Four M4 screws clamp a high-current joint of copper leaves on a bar. This plate receives them on the far side, where no spanner can reach. Take x from the leaves' exposed face, y from the connector's mounting face, z from mid-height.

- Screws at y 29 and 43, z ±6.25, tightened to 2.5 N m, about 3.1 kN each; their ends reach x 4.3.
- Spread that force over leaves 28 high, clamped from y 21 to 49. Ahead of y 21 the leaves must be free to flex.
- Two 2.5 mm press-fit pins at y 24, z ±9 pass in from the leaves and end at x 3.5.
- A plastic divider stands at x 5.7; stay clear of it.
- A sleeved sense lead runs below the plate on either pole, at x 1.6 to 3.8 and y 17.5 to 35, its top at z -12.45. One pole is the other turned over, so both long edges of the plate must clear it.
- One a pole, 100,000 a year.

One tapped plate replaces four loose nuts and cannot turn. It is structural steel S355, 4 mm thick, which gives one screw diameter of thread. Taking half the thread's cylinder as sheared, 3.1 kN on 25 mm² is about 125 MPa. The screws come 0.3 mm through, so every thread is used, and the plate stays 1.7 mm off the divider.

The outline is 28 x 24 mm. It runs from y = 21 to y = 49, so it covers the whole clamped length and stops exactly where the leaves begin to flex. The 24 mm height leaves 1.75 mm of steel outside the pin holes and stays 0.45 mm off the sense lead's sleeve; at the leaves' full 28 mm the plate would run into it.

The plate is blanked in one stroke, then drilled and tapped in a jig, tumbled and zinc plated. The corners are rounded to 2 mm. The pins press into it and hold the stack together until the screws go in.

CAD program (CadQuery, mm):

```python
"""Nut plate. Here x runs opposite to the brief's: the leaves' face is x = 0 and the plate lies from there to x = -4."""

import cadquery as cq

SINK_START = 19
SINK_L = 34
FIN_PITCH = 2.5
SCREW_PITCH = (14, 5 * FIN_PITCH)
SCREW_D = 4
NUT_PLATE, NUT_PLATE_Y, NUT_PLATE_T, NUT_PLATE_R = (28, 24), 35, 4, 2
PIN_D = 2.5
PIN_Y = 24
PIN_PITCH = 18
JOINT_Y = SINK_START + SINK_L / 2
SCREWS = [(JOINT_Y + i * SCREW_PITCH[0] / 2, j * SCREW_PITCH[1] / 2) for i in (-1, 1) for j in (-1, 1)]
PINS = [(PIN_Y, j * PIN_PITCH / 2) for j in (-1, 1)]

# Tapped for the joint screws, whose force it spreads over the leaves
plate = (
    cq.Workplane("YZ")
    .moveTo(NUT_PLATE_Y, 0)
    .rect(*NUT_PLATE)
    .extrude(-NUT_PLATE_T)
    .edges("|X")
    .fillet(NUT_PLATE_R)
    .pushPoints(SCREWS)
    .hole(SCREW_D)
    .pushPoints(PINS)
    .hole(PIN_D)
)

result = plate
```
